Each wheel gearmotor of a small robot car is held upright on the lower deck by a pair of these, one on each side of its gearbox.

- Heights above the floor: deck underside 16, deck top 19; the next deck begins at 49.
- The deck is 3 mm sheet with its protective paper on, up to 3.35 thick. It offers a slot 9.2 x 3.4 for each bracket. The outer one's slot is open at the deck's edge. For the inner one of a pair, a wider slot of 13.2 x 3.4 lies alongside and opens into it.
- The gearbox takes two M3 bolts, one above the other, at heights 24.25 and 41.75.
- Wheel load and drive torque together twist the pair in the bracket's own plane with up to 0.13 N m. Because the wheel overhangs, one bracket is pushed up and the other pulled down.
- It should go in without screws of its own.
- 2,400 a year.

With 2,400 a year and no screws allowed, the bracket has to lock itself into the deck. I cut it from 3 mm acrylic by laser, as a flat hook.

A neck 9 wide stands in the deck's slot. Below it a foot 18 wide and 4 high bears on the deck's underside; above it the body, 13 wide, bears on the top. The gap between them is 3.4, which passes the thickest papered deck at 3.35. One bracket of a pair is pushed up and the other pulled down, so both shoulders are needed. The body also just fits the 13.2 passage slot, so an inner bracket comes up from below and slides sideways into place.

If one bracket took the whole 0.13 N m, the stress in the neck would be 130 / (3 x 9² / 6) = 3.2 MPa. The foot is the weakest spot. The twist presses one tip of it and the opposite shoulder of the body against the deck, 9 + 6.5 = 15.5 apart, with 130 / 15.5 = 8.4 N. The tip stands out 4.5 from the neck, so the foot bends with 8.4 x 4.5 / (3 x 4² / 6) = 4.7 MPa. Both are low for acrylic. The bolt holes are 3.2, and the top ends at 46, 3 mm short of the upper deck.

CAD program (OpenSCAD, mm):

```openscad
// Motor bracket. y is the height above the floor.

$fn = 96;

T = 3;  // extruded acrylic sheet, 2.85 to 3.15
PAPER = 0.2;  // the two papers that stay on the decks and motor brackets
PLAY = 0.2;  // over the papered deck, in the gap between foot and body
CLEAR_D = 3.2;
CORNER_R = 1.5;
LOWER_Z = 16;
LOWER_TOP = LOWER_Z + T;
TYRE_D = 66;
AXLE_Z = TYRE_D / 2;
BOLT_PITCH = 17.5;
BRACKET_W = 13;
BRACKET_NECK = 9;
BRACKET_FOOT_W = 18;
BRACKET_FOOT_H = 4;
BRACKET_TOP = 46;

module holes(points, d) {
    for (p = points) translate(p) circle(d = d);
}

// Rectangle standing on y = 0, with its two lower corners rounded
module rounded_end(w, h) {
    hull() {
        for (side = [-1, 1])
            translate([side * (w / 2 - CORNER_R), CORNER_R]) circle(CORNER_R);
        translate([-w / 2, CORNER_R]) square([w, h - CORNER_R]);
    }
}

module bracket() {
    linear_extrude(T) difference() {
        union() {
            // foot
            translate([0, LOWER_Z - BRACKET_FOOT_H])
                rounded_end(BRACKET_FOOT_W, BRACKET_FOOT_H);
            // neck
            translate([-BRACKET_NECK / 2, LOWER_Z])
                square([BRACKET_NECK, BRACKET_TOP - LOWER_Z]);
            // body
            translate([0, BRACKET_TOP]) mirror([0, 1])
                rounded_end(BRACKET_W, BRACKET_TOP - (LOWER_TOP + PAPER + PLAY));
        }
        holes([for (side = [-1, 1]) [0, AXLE_Z + side * BOLT_PITCH / 2]], CLEAR_D);
    }
}

bracket();
```
